- Closes the rear end of an underwater arm's dry tube and carries its cable socket. 1,500 a year.
- Datum: the tube's end face, on its axis.
- Tube: 33.5 mm outside. Its bore is 31.8 mm to 7.6 mm deep, then a 31.2 H8 sealing land from 8.5 to 15 mm, then 31.7 mm.
- Four M2 x 4 countersunk screws pass radially through the tube, 6 mm from its end and 90 degrees apart. Sea water reaches them.
- Socket, on the axis: flange 18 x 1.5 mm; M10 x 0.75 shank with a flat 4.5 mm from the axis, ending 8 mm from the flange's outer face; O-ring 10 x 1.5; nut 12 mm across flats, 2.5 mm thick.
- Inside, four 1.2 mm wires lie in a coil of 12.3 mm mean radius. A circuit carrier ends 15.4 mm in and must not slide back.
- Sea water outside at 1.0 MPa, 1.5 MPa at proof. Weight matters.

The cap must seal twice, on the tube and under the socket, while its screw holes stay wet. It is turned from 6061-T6, milled and anodised.

- **Spigot:** 15 mm long. A 31.75 mm register carries the tube under the screws. Two grooves of 28.7 mm root follow, inboard of the screws, and squeeze 1.5 mm O-rings by 17 per cent in the land.
- **Screw holes:** blind. The core is bored only 19 mm, which leaves 1.2 mm of metal beyond the drill points.
- **Socket:** its flange is sunk flush. The O-ring sits in a seat 1.2 mm deep, a 20 per cent squeeze, over a 1.8 mm floor. A flatted hole stops the socket turning.
- **Skirt:** bored 26.9 mm for the wire coil. Its end stands 0.4 mm from the carrier and shuts it in.
- **Weight:** four curved pockets between the screws take out metal that carries nothing.

The part in FreeCAD (millimetres):

```python
"""Rear cap. z = 0 is its outer face and z points into the tube, whose end face lies at z = 5."""

import math

import FreeCAD as App
import Part
from FreeCAD import Vector

TUBE_D = 33.5
ENTRY_L = 7.6
SEAM = 0.2  # edge break at each joint of the tube
CAP_FLANGE = 5
CAP_EDGE = 0.6
LEAD_IN = 0.3
REGISTER_D = 31.75  # carries the tube under its screws
SPIGOT_D, SPIGOT_L, SPIGOT_LEAD = 31.15, 15, 0.4
GROOVE_D, GROOVE_W, GROOVES = 28.7, 2, (9.8, 12.8)  # 17% squeeze
SKIRT_BORE, SKIRT_FLOOR = 26.9, 8
CORE_BORE = 19  # leaves the screw holes blind
POCKET_W, POCKET_R, POCKET_ARC, POCKET_ANGLE = 6.6, 9.9, 35, 45  # lighten the cap between the screws
ROW, ROW_SCREWS = 6, 4
TUBE_SCREW_D = 2
TUBE_SCREW_TAP = 3.9
PITCH = {2: 0.4, 2.5: 0.45, 3: 0.5, 5: 0.8, 10: 0.75, 11: 0.75}
TAP_DRILL = {2: 1.6, 2.5: 2.05, 11: 10.2}
POINT = 0.3  # height of a 118 degree drill point, in diameters
CHIP_ROOM = 2  # pitches drilled past a blind thread
MOUTH = 0.2  # chamfer at a tapped hole
SOCKET_FLANGE_D = 18
SOCKET_FLANGE_T = 1.5
SOCKET_PLAY = 0.2
SOCKET_THREAD = 10
SOCKET_FLAT = 4.5
SOCKET_SEAT_D, SOCKET_SEAT_L, CAP_FLOOR = 13.8, 1.2, 4.5
ROW_ANGLES = [k * 360 / ROW_SCREWS for k in range(ROW_SCREWS)]


def chamfered(*corners):
    """A turned outline of (radius, z); a third number chamfers that corner."""
    points = []
    for k, corner in enumerate(corners):
        if len(corner) == 2:
            points.append(corner)
            continue
        r, z, size = corner
        for other in (corners[k - 1], corners[(k + 1) % len(corners)]):
            part = size / math.dist((r, z), other[:2])
            points.append((r + (other[0] - r) * part, z + (other[1] - z) * part))
    return points


def turned(*corners):
    """The outline revolved round the z axis."""
    points = [Vector(r, 0, z) for r, z in chamfered(*corners)]
    section = Part.Face(Part.makePolygon(points + points[:1]))
    return section.revolve(Vector(0, 0, 0), Vector(0, 0, 1), 360)


def spigot(shoulder, way):
    """From the shoulder over the register and the two O-ring grooves to the tip, and back along the skirt to its floor."""
    r, root = SPIGOT_D / 2, GROOVE_D / 2
    corners = [(REGISTER_D / 2, 0), (REGISTER_D / 2, ENTRY_L - LEAD_IN), (r, ENTRY_L)]
    for middle in GROOVES:
        corners += [(r, middle - GROOVE_W / 2), (root, middle - GROOVE_W / 2), (root, middle + GROOVE_W / 2), (r, middle + GROOVE_W / 2)]
    corners += [(r, SPIGOT_L, SPIGOT_LEAD), (SKIRT_BORE / 2, SPIGOT_L, LEAD_IN), (SKIRT_BORE / 2, SKIRT_FLOOR)]
    return [(radius, shoulder + way * s, *rest) for radius, s, *rest in corners]


def drill_depth(d, thread):
    return thread + CHIP_ROOM * PITCH[d]


def tapped_hole(d, thread):
    """A blind tapped hole that runs toward -z; its mouth cone runs on above z = 0 to clear the surface."""
    core, depth = TAP_DRILL[d] / 2, drill_depth(d, thread)
    return turned((0, MOUTH), (d / 2 + 2 * MOUTH, MOUTH), (d / 2, -MOUTH), (d / 2, -thread), (core, -thread), (core, -depth), (0, -depth - 2 * core * POINT))


def screw_row(z, radius):
    """Four places round the tube, each with its z pointing outward."""
    outward = App.Placement(Vector(radius, 0, z), App.Rotation(Vector(0, 1, 0), 90))
    return [App.Placement(Vector(0, 0, 0), App.Rotation(Vector(0, 0, 1), angle)) * outward for angle in ROW_ANGLES]


def polar(radius, angle, z=0):
    a = math.radians(angle)
    return Vector(radius * math.cos(a), radius * math.sin(a), z)


def pockets(count, z, height):
    """Curved pockets between the screws of a row."""
    inner, outer = POCKET_R - POCKET_W / 2, POCKET_R + POCKET_W / 2
    solids = []
    for k in range(count):
        middle = 90 + POCKET_ANGLE + k * 360 / count
        start, end = middle - POCKET_ARC / 2, middle + POCKET_ARC / 2
        start_tip = polar(POCKET_R, start, z) + polar(POCKET_W / 2, start - 90)
        end_tip = polar(POCKET_R, end, z) + polar(POCKET_W / 2, end + 90)
        outline = Part.Wire([
            Part.Arc(polar(outer, start, z), polar(outer, middle, z), polar(outer, end, z)).toShape(),
            Part.Arc(polar(outer, end, z), end_tip, polar(inner, end, z)).toShape(),
            Part.Arc(polar(inner, end, z), polar(inner, middle, z), polar(inner, start, z)).toShape(),
            Part.Arc(polar(inner, start, z), start_tip, polar(outer, start, z)).toShape(),
        ])
        solids.append(Part.Face(outline).extrude(Vector(0, 0, height)))
    return solids


def socket_key(play, height):
    """The socket's shank with its flat."""
    shank = Part.makeCylinder((SOCKET_THREAD + play) / 2, height)
    flat = Part.makeBox(SOCKET_THREAD, SOCKET_THREAD, height, Vector(-SOCKET_THREAD / 2, SOCKET_FLAT + play / 2, 0))
    return shank.cut(flat)


recess_r, seat_floor = (SOCKET_FLANGE_D + SOCKET_PLAY) / 2, SOCKET_FLANGE_T + SOCKET_SEAT_L
cap = turned(
    (0, seat_floor), (SOCKET_SEAT_D / 2, seat_floor), (SOCKET_SEAT_D / 2, SOCKET_FLANGE_T), (recess_r, SOCKET_FLANGE_T), (recess_r, 0, LEAD_IN),
    (TUBE_D / 2, 0, CAP_EDGE), (TUBE_D / 2, CAP_FLANGE, SEAM), *spigot(CAP_FLANGE, 1),
    (CORE_BORE / 2, CAP_FLANGE + SKIRT_FLOOR), (CORE_BORE / 2, CAP_FLOOR), (0, CAP_FLOOR))
cap = cap.cut(socket_key(SOCKET_PLAY, CAP_FLANGE))
screw_hole = tapped_hole(TUBE_SCREW_D, TUBE_SCREW_TAP)
for place in screw_row(CAP_FLANGE + ROW, REGISTER_D / 2):
    cap = cap.cut(screw_hole.transformed(place.toMatrix()))
for pocket in pockets(ROW_SCREWS, CAP_FLOOR, SPIGOT_L):
    cap = cap.cut(pocket)

result = cap.removeSplitter()
Part.show(result)
```
